The roof of a robot cart's electrical cabinet needs a rear cover that can be removed while the robot's column stands in the way. Take the column's centre as datum: it is 180 mm square with 16 mm corner radii. The fixed front cover ends 16.5 mm behind the centre. Two side ledges, each 32 mm wide and 420 mm over their outer edges, and a rear strip that starts 373 mm behind the centre carry the cover on a 1 mm gasket. M5 threads wait in the ledges 190 mm to each side, at 45 and 360 mm. A 7 mm cable enters through an M16 gland at 149 mm to the right and 356 mm back. The cabinet holds 230 V gear, so an earth strap with an M6 lug is screwed to the cover's underside, 150 mm to the left and 70 mm back. Nobody stands on it; 150 are needed a year.

A closed hole round the column would mean lifting the robot off to open the cabinet. This cover is therefore open at the front: a 182 mm wide notch lets it slide in from the rear and leaves 1 mm round the column.

It is a flat 2.5 mm plate of stainless 304, laser-cut and painted, 416 mm wide and 368 mm long. It starts 17 mm behind the column's centre, 0.5 mm from the front cover, and ends at 385 mm, so it laps the rear strip by 12 mm. The two arms beside the notch are 117 mm wide and rest on the ledges.

Four 6 mm holes give the M5 screws 0.5 mm of play each way, to centre the notch on the column. The gland's hole is 16.4 mm. Outline and gland hole are broken by 0.3 mm on both faces.

Paint and gasket keep the cover from earthing reliably through its seat. So a tapped M6 stud of stainless steel, 10 mm across and 12 mm high, is welded under the left arm for the earth strap before the cover is painted, and its face is masked. The stud is a bought piece and isn't in the program below.

The part in CadQuery (millimetres):

```python
"""Hatch."""

import cadquery as cq

EDGE_BREAK = 0.3  # brushed off the cut edges of sheet and plate that lie open to the hand
CLEAR = {3: 3.4, 4: 4.5, 5: 5.5, 6: 6.6, 8: 9, 10: 11, 12: 13.5, 16: 18}

SHEET = 2.5
DECK_Z = 678
DECK_W = 420
HATCH_FRONT = 17
HATCH_REAR = 385
COLUMN_W = 180
COLUMN_WALL = 8
DECK_SCREW_X = DECK_W / 2 - 20
HATCH_SCREW_YS = (45, 360)
PENDANT_GLAND = (149, 356)
GLAND_THREAD = 16

# Deck and hatch close round the pedestal from both sides.
pedestal = (
    cq.Workplane("XY", origin=(0, 0, DECK_Z))
    .rect(COLUMN_W + 2, COLUMN_W + 2)
    .extrude(SHEET)
    .edges("|Z")
    .fillet(2 * COLUMN_WALL + 1)
)

plate = (
    cq.Workplane("XY", origin=(0, (HATCH_FRONT + HATCH_REAR) / 2, DECK_Z))
    .rect(DECK_W - 4, HATCH_REAR - HATCH_FRONT)
    .extrude(SHEET)
    .edges("|Z")
    .fillet(3)
    .cut(pedestal)
)

top = cq.Workplane("XY", origin=(0, 0, DECK_Z))
gland = top.center(*PENDANT_GLAND).circle(GLAND_THREAD / 2 + 0.2).extrude(SHEET)
screws = (
    top.pushPoints([(x, y) for x in (-DECK_SCREW_X, DECK_SCREW_X) for y in HATCH_SCREW_YS])
    .circle((CLEAR[5] + 0.5) / 2)
    .extrude(SHEET)
)

# the screw holes stay as the laser cuts them
result = plate.cut(gland).faces("|Z").edges().chamfer(EDGE_BREAK).cut(screws)
```
